- The part presses a toothed belt into a grooved steel plate, so that the belt's end cannot pull out of a linear axis's carriage.
- Belt: 16 mm wide and flat on its back. Its thickness varies slightly, and full pressure is needed regardless. It is gripped over 80 mm.
- Plate below: 80 × 36 mm, tapering to 21 mm wide over the first 12 mm. Its M4 threads lie 20, 50 and 70 mm from that nose, 12.5 mm to each side of the middle.
- The screws pull 9 kN together.
- A steel bridge passes 6.2 mm above the uncompressed belt's back. The walls beside the belt are 36.6 mm apart.
- Yearly need: 800.

Only 6.2 mm of height is free, so screw heads must vanish into the block. It is a flat 6 mm piece of 6061-T6, laser-cut to the plate's outline and countersunk for six M4 screws. With the belt squeezed by 0.15 mm, about 0.4 mm stays free under the bridge.

The underside is plain. It touches nothing but the belt and stands 1.85 mm above the plate's lands, so the screws' whole force reaches the belt whatever its thickness. Over 80 × 16 mm, 9 kN gives 7 MPa.

The block bends between its two rows of screws. Each row pulls 4.5 kN, 8.5 mm from the middle of its half of the belt: 38 N·m. On a section 80 mm long and 6 mm thick that is about 80 MPa, well within this alloy, so steel is not needed. The outline is simple enough for laser cutting, with the holes drilled in a jig.

CAD program (build123d, mm):

```python
"""Backing block. It presses the belt into the toothed plate from end to end."""

from build123d import *

CLEAR = {4: 4.5, 5: 5.5, 6: 6.6, 8: 9}  # clearance holes
SINK_D = {4: 8.96, 6: 13.44, 8: 16.8}  # countersinks for ISO 10642 M4 and M6, and DIN 7991 M8
PITCH = 10
JAW_TEETH, NOSE_W, CLAMP_W, CLAMP_R, TAPER_L = 8, 21, 36, 2, 12
CLAMP_L = JAW_TEETH * PITCH
CLAMP_SCREWS = [(-land * PITCH, k * 12.5) for land in (2, 5, 7) for k in (1, -1)]
BLOCK_H = 6
EAR_X = -30
EAR_L = 12
EAR_ROOT = 2.6
ANCHOR_W = 60
Z = Vector(0, 0, 1)


def outline(points, radius=0):
    """A closed outline, with all its corners rounded if a radius is given."""
    with BuildSketch() as s:
        Polygon(*points, align=None)
        if radius:
            fillet(s.vertices(), radius)
    return s.sketch


def clamp_outline(ears=False):
    """The plan of a belt clamp: a tapered nose, a body, and on the toothed plate an ear at each side."""
    half, middle = [(0, NOSE_W / 2), (-TAPER_L, CLAMP_W / 2), (-CLAMP_L, CLAMP_W / 2)], (EAR_X - EAR_L / 2, 0)
    with BuildSketch() as s:
        add(outline(half + [(x, -y) for x, y in reversed(half)], CLAMP_R))
        if ears:
            with Locations(middle):
                RectangleRounded(EAR_L, ANCHOR_W, CLAMP_R)
            fillet(s.vertices().sort_by_distance(middle)[:4], EAR_ROOT)
    return s.sketch


with BuildPart() as p:
    extrude(clamp_outline(), BLOCK_H, dir=Z)
    with Locations(*[(x, y, BLOCK_H) for x, y in CLAMP_SCREWS]):
        CounterSinkHole(CLEAR[4] / 2, SINK_D[4] / 2, counter_sink_angle=90)

result = p.part
```
